Two small vacuum tanks ride on the column of a panel gripper, and this part carries them. The column is a steel tube, 50 mm square. Its axis is the datum, and heights count from the tanks' feet. Each tank is 90 mm across and 265 mm tall, weighs 0.47 kg and stands on an M10 stud. The studs are 140 mm out from the axis, 45 mm to the left and 47 mm to the right. Hoses rise past both sides, 46 mm or more from the middle, up to 62 mm out. A 25 mm bar passes 37 mm below the feet. Forty a year; expect an occasional 100 N from a leaning hand.

The tanks weigh under 10 N together, so the leaning hand decides the thickness. I cut a flat T from 5 mm S355 by laser and weld its stem to the column. No folds or ribs are needed.

The stem is 32 mm wide, which leaves 30 mm to the nearest hose. A hand that presses down at the studs, 115 mm from the weld, gives 11.5 N m on 133 mm³, or 86 MPa. A sideways push at the top of a tank, 265 mm up, is worse: 26.5 N m, or 199 MPa. S355 yields at 355 MPa, so 5 mm holds. The crossbar is 40 mm wide, so each 11 mm hole has 14 mm of plate round it and the nut sits flat. It reaches 20 mm past each stud. Corners of 10 mm where stem and crossbar meet spread the stress. The nuts below still clear the bar.

The part in OpenSCAD (millimetres):

```openscad
// Tank shelf.
// Stands out from the back of the column, about whose axis it is drawn; its underside is z = 0, and the tanks' feet stand on its top, at z = 5

$fn = 96;

CLEAR_10 = 11;
BEAM = 50;
VACUUM_X = [-45, 47];
VACUUM_Y = 140;
SHELF_T = 5;
SHELF_NECK = 32;
SHELF_RIM = 20;

corner_r = 8;
neck_r = 10;
eps = 0.01;

module outline() {
    left = VACUUM_X[0] - SHELF_RIM;
    right = VACUUM_X[1] + SHELF_RIM;
    near = VACUUM_Y - SHELF_RIM;

    offset(r = -neck_r) offset(delta = neck_r)
        union() {
            translate([-SHELF_NECK / 2, BEAM / 2])
                square([SHELF_NECK, VACUUM_Y - BEAM / 2]);
            offset(r = corner_r)
                translate([left + corner_r, near + corner_r])
                    square([right - left - 2 * corner_r, 2 * (SHELF_RIM - corner_r)]);
        }
}

module bore(d, depth) {
    translate([0, 0, -eps])
        cylinder(d = d, h = depth + 2 * eps);
}

module tank_shelf() {
    difference() {
        linear_extrude(SHELF_T) outline();
        for (x = VACUUM_X)
            translate([x, VACUUM_Y, 0]) bore(CLEAR_10, SHELF_T);
    }
}

tank_shelf();
```
